Rotor shaft for a hollow robot joint motor. It runs at up to 5,040 rpm and passes 2 N m at peak. A slowly turning tube of 28 mm with cables runs through it and must not touch.

Positions are along the axis, from the back of the reducer's flange, plus toward the reducer:
- wave generator, bore 33 mm, −4 to 15, pressed
- ball bearing 35 × 47 × 7 mm, −13 to −6
- magnet ring, bore 39 mm, −56 to −26, glued
- ball bearing of the same size, −73 to −66
- brake disc, bore 34 mm, −86 to −80, glued
- resolver rotor, bore 33 mm, −111 to −102, glued

The stator's bore is 47 mm. 50 shafts a year.

Torque hardly matters: 2 N m in a 33 × 29 mm tube is below 1 MPa. Room and fits rule. The bore is 29 mm, which leaves 0.5 mm round the cable tube and still 2 mm of wall under the smallest seats.

Diameters fall from a 43 mm collar toward both ends, so each part slides over the seats before its own. Wave generator and front bearing come from one end; magnet, rear bearing, brake and resolver from the other. The collar's rear face locates the magnet, and 39 mm shoulders stop the bearings.

It is turned from 42CrMo4 bar, 127 mm long, then the seats are ground. The generator's seat is 0.03 mm over its bore, and the bearings' are 0.012 mm over. Glued seats are 0.06 mm under, for the film. Between the two front seats the diameter steps, so the bearing passes the press seat freely.

The model, in FreeCAD:

```python
"""Hollow shaft."""

import FreeCAD as App
import Part
from FreeCAD import Vector

PLAY = 0.06  # off the diameter of a glued seat, for the film
PRESS = 0.03  # on the diameter of a pressed shaft
SNUG = 0.012  # likewise in a ball bearing's inner ring
SLEEVE_L = 78
STATOR_Z = -56
STATOR_L = 30
QUILL_D, QUILL_BORE, QUILL_NOSE, QUILL_COLLAR, MAGNET_SEAT = 35, 29, 33, 43, 39
FRONT_BEARING_Z = -13
BEARING_Z = -73
BEARING_W = 7
BRAKE_L = 24
BRAKE_SEAT = 34
RESOLVER_L = 11
RESOLVER_SEAT = 33


def revolved(profile):
    """A profile of (diameter, z) turned about the z axis."""
    points = [Vector(d / 2, 0, z) for d, z in profile]
    outline = Part.Face(Part.makePolygon(points + points[:1]))
    return outline.revolve(Vector(0, 0, 0), Vector(0, 0, 1), 360)


BRAKE_Z = -SLEEVE_L - BRAKE_L
RESOLVER_Z = BRAKE_Z - RESOLVER_L


def quill_nose():
    """The end of a hollow shaft that is pressed through its front bearing and into a wave generator."""
    return [(QUILL_BORE, 14), (QUILL_NOSE - 1, 14), (QUILL_NOSE + PRESS, 13), (QUILL_NOSE + PRESS, -4), (QUILL_D - 0.6, -4), (QUILL_D + SNUG, -4.5), (QUILL_D + SNUG, FRONT_BEARING_Z), (MAGNET_SEAT, FRONT_BEARING_Z)]


QUILL_PROFILE = [*quill_nose(), (MAGNET_SEAT, FRONT_BEARING_Z - 3), (QUILL_COLLAR, FRONT_BEARING_Z - 3), (QUILL_COLLAR, STATOR_Z + STATOR_L),
                 (MAGNET_SEAT - PLAY, STATOR_Z + STATOR_L), (MAGNET_SEAT - PLAY, BEARING_Z + BEARING_W), (QUILL_D + SNUG, BEARING_Z + BEARING_W),
                 (QUILL_D + SNUG, -SLEEVE_L - 2), (BRAKE_SEAT - PLAY, -SLEEVE_L - 2), (BRAKE_SEAT - PLAY, BRAKE_Z), (RESOLVER_SEAT - PLAY, BRAKE_Z), (RESOLVER_SEAT - PLAY, RESOLVER_Z + 1),
                 (RESOLVER_SEAT - 1, RESOLVER_Z), (QUILL_BORE, RESOLVER_Z)]


def make_hollow_shaft():
    return revolved(QUILL_PROFILE)


result = make_hollow_shaft()
Part.show(result)
```
